A compound gear is needed for the fast end of a door lock's gearmotor, turning at about 2,580 rpm on a fixed 1 mm steel pin. From the pad it rests on, z = 0, an 8-tooth brass pinion of module 0.3 drives it between z = -0.2 and 1.1, at 6.6 mm centres, with a reduction of 4.5:1.

On that same far axis it drives a 35-tooth steel wheel, module 0.3, from z = 1.4 to 2.5, with a reduction of 35:9. Another gear on the pin rests on its top at z = 3.0 and turns much more slowly. At stall the meshes carry 0.7 and 2.4 N, and about twice that when the bolt hits its stop. The air ranges from dry to damp; 200,000 are needed a year.

With only 2.4 N at stall, this gear can be plain nylon. It runs well against brass and steel with little grease, and one moulding gives both toothings and the bore.

- The wheel has 36 teeth and is 0.8 mm wide. It ends 0.6 mm below the steel wheel that overlaps it, which leaves room for float and tilt.
- Nylon swells in damp air, so the wheel's teeth are set in by 0.05 mm, to 11.18 mm over the tips.
- The pinion has 9 long teeth that stay in mesh when the centres open. They run up to z = 2.7, 0.2 mm past the steel wheel, so it stays fully engaged if it lifts a little.
- A plain collar, 1.9 mm across, continues to z = 3.0, so the slower gear rubs on a small smooth ring and not on tooth ends.
- The bore is 1.04 mm, leaving 0.5 mm of wall under the pinion's roots.
- Three gates, evenly spaced, keep the wheel round. They break off in 0.2 mm dimples, clear of the pad.

CAD program (CadQuery, mm):

```python
"""First gear. Wheel of stage 1 below, pinion of stage 2 above, and a plain collar on which the third gear stands."""

from math import acos, atan2, cos, pi, radians, sin, sqrt, tan
import cadquery as cq

SEAM_Z = 14
STAGE_1 = 0.3, 8, 36
STAGE_2 = 0.3, 9, 35
FORM_1 = 0.2, 1.25, 0.8
FORM_2 = 0.5, 1.45, 0.8
PRESSURE_ANGLE = 20
TIP_CLEARANCE, ROOT_ROUND = 0.3, 0.45  # in modules
BACKLASH = 0.07  # comes off the wheels
SWELL_ROOM = 0.05  # the nylon first wheel's teeth are set in by this much, as it swells in damp air
FACE_1 = 0.8
FACE_2 = 1.1
END_FLOAT = 0.2
FIRST_GAP, GEAR_GAP = 0.6, 0.5  # between wheels that overlap: end float, tilt and the heights' tolerances
GEAR_BORE = 1.04
COLLAR_D = 1.9
DECK_Z, DECK_T = SEAM_Z, 0.8  # its underside is the motor's seat
THRUST_PAD = 0.3
DECK_TOP_Z = DECK_Z + DECK_T
FIRST_Z = DECK_TOP_Z + THRUST_PAD
SECOND_Z = FIRST_Z + FACE_1 + FIRST_GAP
THIRD_Z = SECOND_Z + FACE_2 + GEAR_GAP
GATES = 3
GATE_R = 2.6
GATE_DIMPLE_D, GATE_DIMPLE_DEPTH = 1.3, 0.2  # they break off below the wheel's face


def polar(radius, angle):
    return radius * cos(angle), radius * sin(angle)


def turned(*corners):
    """The solid of revolution about z of an outline of (radius, z) corners."""
    return cq.Workplane("XZ").polyline(corners).close().revolve(360, (0, 0), (0, 1))


def involute(angle):
    return tan(angle) - angle


def half_tooth(radius, module, teeth, shift, backlash):
    """Half the angle that an involute tooth takes up at this radius."""
    pressure = radians(PRESSURE_ANGLE)
    base = module * teeth / 2 * cos(pressure)
    return (pi / 2 + 2 * shift * tan(pressure) - backlash) / teeth + involute(pressure) - involute(acos(min(base / radius, 1)))


def toothed(flank, root, teeth):
    """A gear's outline with a tooth on +x, from one flank's (radius, half angle) points and the root radius."""
    pitch = 2 * pi / teeth
    (foot, foot_angle), (tip, tip_angle) = flank[0], flank[-1]
    outline = cq.Workplane("XY").moveTo(*polar(foot, -foot_angle))
    for at in (k * pitch for k in range(teeth)):
        outline = (
            outline
            .spline([polar(r, at - a) for r, a in flank[1:]], includeCurrent=True)
            .threePointArc(polar(tip, at), polar(tip, at + tip_angle))
            .spline([polar(r, at + a) for r, a in reversed(flank[:-1])], includeCurrent=True)
            .threePointArc(polar(root, at + pitch / 2), polar(foot, at + pitch - foot_angle))
        )
    return outline.close()


def undercut(radius, module, teeth, shift, depth):
    """Half the angle that a tooth keeps at this radius when a rack's corner, depth below the pitch circle, has rolled past it."""
    pitch_r = module * teeth / 2
    along = sqrt(radius ** 2 - (pitch_r - depth) ** 2)
    corner = module * pi / 4 + (module * shift + depth) * tan(radians(PRESSURE_ANGLE))
    return (corner + along) / pitch_r - atan2(along, pitch_r - depth)


def tip_radius(module, teeth, addendum):
    return module * (teeth / 2 + addendum)


def spur(module, teeth, shift, addendum, mate_addendum, backlash):
    """Involute teeth with round roots, relieved below the base circle for the mate's tips."""
    base = module * teeth / 2 * cos(radians(PRESSURE_ANGLE))
    tip, root = tip_radius(module, teeth, addendum), module * (teeth / 2 - mate_addendum - TIP_CLEARANCE)
    foot = root + ROOT_ROUND * module
    flank = [(r, half_tooth(r, module, teeth, shift, backlash / module)) for r in (foot + (tip - foot) * k / 7 for k in range(8))]
    relieved = [(r, min(a, undercut(r, module, teeth, shift, module * mate_addendum)) if r < base else a) for r, a in flank]
    return toothed(relieved, root, teeth)


def pinion_outline(stage, form):
    return spur(stage[0], stage[1], form[0], form[1], form[2], 0)


def wheel_outline(stage, form, set_in=0.0):
    inward = set_in / stage[0]
    return spur(stage[0], stage[2], -form[0] - inward, form[2] - inward, form[1] + inward, BACKLASH)


def gear_bore(bottom, top):
    """A compound gear's running bore, chamfered at both ends."""
    r, edge = GEAR_BORE / 2, 0.08
    return turned((0, bottom), (r + edge, bottom), (r, bottom + edge), (r, top - edge), (r + edge, top), (0, top))


def gate_dimple():
    r, depth = GATE_DIMPLE_D / 2, GATE_DIMPLE_DEPTH
    return turned((0, 0), (r, 0), (r - depth, depth), (0, depth))


top = THIRD_Z - FIRST_Z
gear = (
    wheel_outline(STAGE_1, FORM_1, SWELL_ROOM).extrude(FACE_1)
    .union(pinion_outline(STAGE_2, FORM_2).extrude(top - GEAR_GAP + END_FLOAT))
    .union(cq.Workplane("XY").circle(COLLAR_D / 2).extrude(top))
    .cut(gear_bore(0, top))
)
for k in range(GATES):
    gear = gear.cut(gate_dimple().translate((*polar(GATE_R, 2 * pi * k / GATES), 0)))

result = gear
```
